- Holds the lower steering bush and two shaft seals in the hull housing of a thruster pod, and limits the steering. 150 a year.
- Datum: the housing's foot, on the steering axis; angles from starboard, anticlockwise from above.
- Housing bore: 168 mm up to height 18, 152 mm up to 37, tapering to 149 mm at 41 and on to 51; 173 mm above. Entry from below.
- Three M12 set screws with 8.5 mm dogs, at height 29.5, at 105°, 210° and 330°.
- Bush: 100 mm outside, 40 mm long, from height 0. Above it two seals 80 x 100 x 10 with a 6 mm spacer between.
- A 12 mm pin on the turning pod, 60 mm from the axis, rises to height 8. It stands at 74° when steering ahead and must stop 160° either side.
- Loads: 4.7 kN sideways from the bush; 120 N m on the pin.
- Sea water below must reach neither the screws nor the boat.

The part sits in sea water against a steel housing, so I turn it from acetal, which doesn't corrode. Its outside follows the housing's steps with 0.1 to 0.15 mm of play, and the 168 mm rim stops on the housing's shoulder.

One 100 mm bore takes bush, seal, spacer and seal: 40 + 10 + 6 + 10 = 66 mm. A 5 mm lip above stops the stack.

Two grooves, their floors 3.1 mm from the housing's wall, squeeze 4 mm O-rings by 22 %, one below the set screws and one above. The upper ring is 150.8 mm across before it is squeezed, so it passes the screw holes in the 152 mm bore untouched. Three blind holes, 8.8 mm wide, take the dogs; their uneven angles allow one position only.

The stop is a milled arc, 13.5 mm wide and 10 mm deep. At its ends 120 N m is 2,000 N on 12 x 8 mm at most, so at least 21 MPa. Only 3.25 mm of wall separates it from the bush, which backs it.

The model, in build123d:

```python
"""Seal carrier."""

from math import acos, copysign, cos, degrees, radians, sin, tan
from build123d import *

LEAD_IN = 0.5
GLAND_WIDTH = 5.5
GLAND_DEPTH = 3.1
FOOT_R = 40
HULL_SCREW_Z, HULL_SCREW_ANGLES = 29.5, (105, 210, 330)  # uneven, so that carrier and steering stop fit one way only
HULL_SEAT_R = 76
HULL_SEAT = 37
RIM_R = 84
RIM = 18
GLAND_R, GLAND_FROM, GLAND_TO = 74.5, 41, 51  # the upper O-ring's bore is so much smaller that the ring clears the set screws' holes
CARRIER_RINGS = ((160, RIM_R, 10), (142, GLAND_R, 46))  # O-ring, its bore's radius, height: one under the set screws and one over them
SEAL_R, SEAL_WIDTH, SPACER, CARRIER_NECK_R, CARRIER_LIP = 50, 10, 6, 58, 5  # DIN 3760 80 x 100 x 10
STEERING = 160
STOP_R = 60
STOP_ANGLE = 74
STOP_D = 12
STOP_TRACK = 13.5
STOP_DEPTH = 10
STOP_ARC = STEERING - degrees((STOP_TRACK - STOP_D) / 2 / STOP_R)
LOWER_BUSH = 40
SEAL_STACK = LOWER_BUSH + 2 * SEAL_WIDTH + SPACER
HULL_DOG_HOLE = 8.8
HULL_DOG_DEPTH = 7
CARRIER_R = HULL_SEAT_R - 0.1
CARRIER = [(RIM_R - 0.15, 0, LEAD_IN), (RIM_R - 0.15, RIM, LEAD_IN), (CARRIER_R, RIM), (CARRIER_R, HULL_SEAT - 1), (GLAND_R - 0.1, GLAND_FROM - 1),
           (GLAND_R - 0.1, GLAND_TO + 1, 1), (CARRIER_NECK_R, GLAND_TO + 1, -3), (CARRIER_NECK_R, SEAL_STACK + CARRIER_LIP, 1), (FOOT_R + 2.5, SEAL_STACK + CARRIER_LIP, LEAD_IN),
           (FOOT_R + 2.5, SEAL_STACK), (SEAL_R, SEAL_STACK), (SEAL_R, 0, 1)]


def polar(r, angle):
    return r * cos(radians(angle)), r * sin(radians(angle))


def outline(corners):
    """The closed outline as (x, y, radius): the radius of the arc that leads there, positive if it turns left, or 0 for a line."""
    points = []
    for before, (x, y, *size), after in zip(corners[-1:] + corners[:-1], corners, corners[1:] + corners[:1]):
        if not size:
            points.append((x, y, 0))
            continue
        back, on = (Vector(p[0] - x, p[1] - y).normalized() for p in (before, after))
        fillet_r = max(-size[0], 0)
        run = fillet_r / tan(acos(back.dot(on)) / 2) if fillet_r else size[0]
        points += [(x + back.X * run, y + back.Y * run, 0), (x + on.X * run, y + on.Y * run, copysign(fillet_r, on.cross(back).Z))]
    return points


def figure(corners, plane=Plane.XZ):
    """The sketch of an outline, by default as a half section to revolve about Z."""
    points = outline(corners)
    with BuildSketch(plane, mode=Mode.PRIVATE) as sketch:
        with BuildLine():
            for start, (x, y, radius) in zip(points[-1:] + points[:-1], points):
                if radius:
                    RadiusArc(start[:2], (x, y), -radius)
                else:
                    Line(start[:2], (x, y))
        make_face()
    return sketch.sketch


def ring_section(inner, outer, low, high):
    return figure([(inner, low), (outer, low), (outer, high), (inner, high)])


def radial(r, angle, z, outward=True):
    """A place on a cylinder about Z, with its own Z along the radius."""
    x, y = polar(1, angle)
    return Location(Plane((r * x, r * y, z), x_dir=(0, 0, 1), z_dir=(x, y, 0) if outward else (-x, -y, 0)))


def drilled(d, depth, thread=0, major=0, point=140):
    """A blind hole down from z = 0 with the drill's point, and its thread at the major diameter."""
    mouth = [(major / 2, 0), (major / 2, -thread), (d / 2, -thread)] if thread else [(d / 2, 0)]
    with BuildPart(mode=Mode.PRIVATE) as hole:
        revolve(figure([(0, 0), *mouth, (d / 2, -depth), (0, -depth - d / 2 * tan(radians(90 - point / 2)))]), Axis.Z)
    return hole.part


def stop_track():
    with BuildSketch(mode=Mode.PRIVATE) as sketch:
        with BuildLine(mode=Mode.PRIVATE) as middle:
            CenterArc((0, 0), STOP_R, STOP_ANGLE - STOP_ARC, 2 * STOP_ARC)
        SlotArc(middle.edge(), STOP_TRACK)
    return sketch.sketch


with BuildPart() as part:
    revolve(figure(CARRIER), Axis.Z)
    for _, r, z in CARRIER_RINGS:
        revolve(ring_section(r - GLAND_DEPTH, r, z - GLAND_WIDTH / 2, z + GLAND_WIDTH / 2), Axis.Z, mode=Mode.SUBTRACT)
    extrude(stop_track(), STOP_DEPTH, dir=(0, 0, 1), mode=Mode.SUBTRACT)
    with Locations(*[radial(CARRIER_R, a, HULL_SCREW_Z) for a in HULL_SCREW_ANGLES]):
        add(drilled(HULL_DOG_HOLE, HULL_DOG_DEPTH, point=118), mode=Mode.SUBTRACT)

result = part.part
```
